On each side of a mobile robot a sprung beam with a small castor swings ±2.5 degrees on a fixed axle. Please design that axle. Zero is the outer face of the aluminium block that holds it; distances run outward.

- The block has a 20 mm bore, 80 mm deep.
- The beam's hub has two composite bushes of 16 mm bore. Over their flanges it reaches from 6.5 to 66.25 mm, and it needs 0.25 mm of play at each end.
- A 20 mm washer with an M5 screw keeps the hub on.
- A neighbouring shaft has a 32 mm collar, its centre 40 mm away on the same face.

The springs load the axle with under 200 N, but the beam lies in an open bay: allow 1 kN across the axle at 61 mm for knocks. Dust gets in. We build 600 a year.

A knock of 1 kN at 61 mm bends the journal where it leaves its shoulder, 55 mm away. On 16 mm that is 55,000 / 398 = 138 MPa, which heat-treated 42CrMo4 takes easily.

The axle is turned, then ground on its seat and journal. The seat is 20.04 mm in diameter and 30 mm long, for a press fit in the 20 mm bore. A 28 mm collar stops it against the block's face, so the depth needs no gauge, and clears the neighbouring collar by 10 mm.

The collar ends at 6.25 mm and the journal at 66.5 mm. That leaves the hub 0.25 mm at each end once the washer is tight on the axle's end face. The journal is 15.95 mm for running play in the bushes. The M5 thread is 14 mm deep.

CAD program (CadQuery, mm):

```python
"""Beam axle. Pressed into the pivot block up to its collar; the side beam swings on its journal."""

import cadquery as cq

LINK_X = 360
LINK_T = 8
CASTOR_ARM_X = 209
ARM_X = 178
ARM_T = 12
COLLAR_T = 4.5
PLAY = 0.05
PIVOT_L = 80
BUSH_FLANGE = 1.5
END_PLAY = 0.25
BEAM_JOURNAL = 16
BEAM_FLANGE = 1
AXLE_SEAT, AXLE_SEAT_L, AXLE_PRESS, AXLE_COLLAR = 20, 30, 0.04, 28
PIVOT_X = CASTOR_ARM_X + ARM_T + END_PLAY + BUSH_FLANGE
COLLAR_X = PIVOT_X + PIVOT_L + BUSH_FLANGE + END_PLAY
PITCH = {3: 0.5, 4: 0.7, 5: 0.8, 6: 1, 8: 1.25, 10: 1.5}


def turned(points):
    """A turned piece about Z, from the (diameter, z) corners of its half section."""
    return (
        cq.Workplane("XZ")
        .polyline([(diameter / 2, z) for diameter, z in points])
        .close()
        .revolve(360, (0, 0), (0, 1))
    )


def tapped(top, size, depth):
    """A blind thread, with the tap drill's run-out below it."""
    drill = size - PITCH[size]
    drill_end = top - depth - 2 * PITCH[size]
    return turned([(0, top), (size, top), (size, top - depth), (drill, top - depth),
                   (drill, drill_end), (0, drill_end - 0.3 * drill)])


SHAFT_ENDS = (ARM_X + 0.8, COLLAR_X + COLLAR_T)
AXLE_ENDS = (PIVOT_X + PIVOT_L, LINK_X + LINK_T + BEAM_FLANGE + END_PLAY)

collar, length = SHAFT_ENDS[1] - AXLE_ENDS[0], AXLE_ENDS[1] - AXLE_ENDS[0]
seat, journal = AXLE_SEAT + AXLE_PRESS, BEAM_JOURNAL - PLAY
axle = (
    turned([(0, -AXLE_SEAT_L), (seat, -AXLE_SEAT_L), (seat, 0), (AXLE_COLLAR, 0),
            (AXLE_COLLAR, collar), (journal, collar), (journal, length), (0, length)])
    .faces("<Z or >Z").edges().chamfer(0.8)
    .edges(cq.selectors.RadiusNthSelector(-1)).chamfer(0.5)
    .cut(tapped(length, 5, 14))
)

result = axle
```
